A floor-standing welding machine rests on four square tube legs. This piece closes the lower end of a leg and passes its load to a bought levelling foot.

- Leg: 100 × 100 mm tube, 4 mm wall, outer corners of 6 mm radius. The piece is joined to its end.
- Levelling foot: M16 stem on the leg's centreline, reaching 53 mm above this piece's underside. A nut locks it from below.
- Load: the machine and its work weigh up to 800 kg. On an uneven floor two diagonal feet may carry everything, 3.9 kN each.
- The height must be adjustable by turning the stem.
- Nothing may stand out past the leg's faces.
- Dry shop floor, with dust and spatter.
- 48 a year.

The leg can be welded all round, so I use S235 plate, laser cut to the tube's own outline: 100 mm square with 6 mm corners. The plate itself then stays within the leg's faces, but with square edges the weld would not: a bead laid over the flush joint stands out by some 1 to 2 mm. So the upper edge has a chamfer of 3 mm at 45° all round to take the weld, which is then ground flush. That leaves 1 mm of the tube's wall to stand on while it is welded.

The stem needs a thread at the centre. A nut welded to thin plate would do, but a thick plate can take the M16 thread itself and saves a piece. At 20 mm it gives more than one diameter of thread, and the stem still has 33 mm to spare above it.

Bending is no concern. Taken as a simple strip across the tube's 92 mm opening, 3.9 kN gives 3,900 × 92 / 4 = 90 N m. Over the 84 mm of metal beside the hole that is 16 MPa. The thread is tapped right through, so chips fall out and the stem can pass into the leg.

The model, in build123d:

```python
"""Foot plate."""

from collections import defaultdict, namedtuple
from build123d import *

UP = (0, 0, 1)
Tube = namedtuple("Tube", "w h wall")
PITCH = {4: 0.7, 5: 0.8, 6: 1, 8: 1.25, 10: 1.5, 12: 1.75, 16: 2}
TUBE_CORNER = 1.5  # outside radius, in walls
CHAMFER = 0.5
LEG = Tube(100, 100, 4)
FOOT_T = 20
WELD_CHAMFER = 3  # leaves 1 of the leg's wall to stand on
Drilled = namedtuple("Drilled", "at along d depth through tap tap_depth pitch ream countersink")
DRILLED = defaultdict(list)  # each piece's drilled holes, in its own coordinates
DRILL_POINT = 0.3  # height of a 118 degree point, in diameters


def hole(at, along, d, depth, through=True, tap=False, ream=False, pitch=None, countersink=0):
    """A drilled, reamed or tapped hole of finished size d. A blind thread is drilled two pitches deeper; a reamed hole has a lead-in."""
    at, along = (tuple(round(v, 4) + 0 for v in p) for p in (at, along))
    pitch = (pitch or PITCH[d]) if tap else 0
    depth, countersink = round(depth, 2), round(d + 2 * CHAMFER, 2) if ream else countersink
    return Drilled(at, along, d - pitch, depth + (0 if through else 2 * pitch), through, d if tap else 0, depth if tap else 0, pitch, ream, countersink)


def drill(name, *holes):
    """Cuts holes in the piece that is being built."""
    tools = []
    for h in holes:
        mouth, lead = (h.tap or h.d) / 2, 1
        if h.countersink:
            outline = [(0, -lead), (h.countersink / 2 + lead, -lead), (mouth, h.countersink / 2 - mouth)]
        else:
            outline = [(0, -lead), (mouth, -lead)]
        if h.through:
            outline += [(mouth, h.depth + lead), (0, h.depth + lead)]
        else:
            outline += [(mouth, h.tap_depth), (h.d / 2, h.tap_depth)] if h.tap else []
            outline += [(h.d / 2, h.depth), (0, h.depth + DRILL_POINT * h.d)]
        section = Face(Wire.make_polygon([(r, 0, z) for r, z in outline]))
        tools.append(Plane(h.at, z_dir=h.along).location * Solid.revolve(section, 360, Axis.Z))
        if h not in DRILLED[name]:
            DRILLED[name].append(h)
    add(tools, mode=Mode.SUBTRACT)


with BuildPart() as part:
    with BuildSketch():
        RectangleRounded(LEG.w, LEG.h, TUBE_CORNER * LEG.wall)
    extrude(amount=FOOT_T)
    chamfer(part.edges().group_by(Axis.Z)[-1], WELD_CHAMFER)  # takes the weld to the leg, which is ground flush
    drill("Foot plate", hole((0, 0, 0), UP, 16, FOOT_T, tap=True))

result = part.part
```
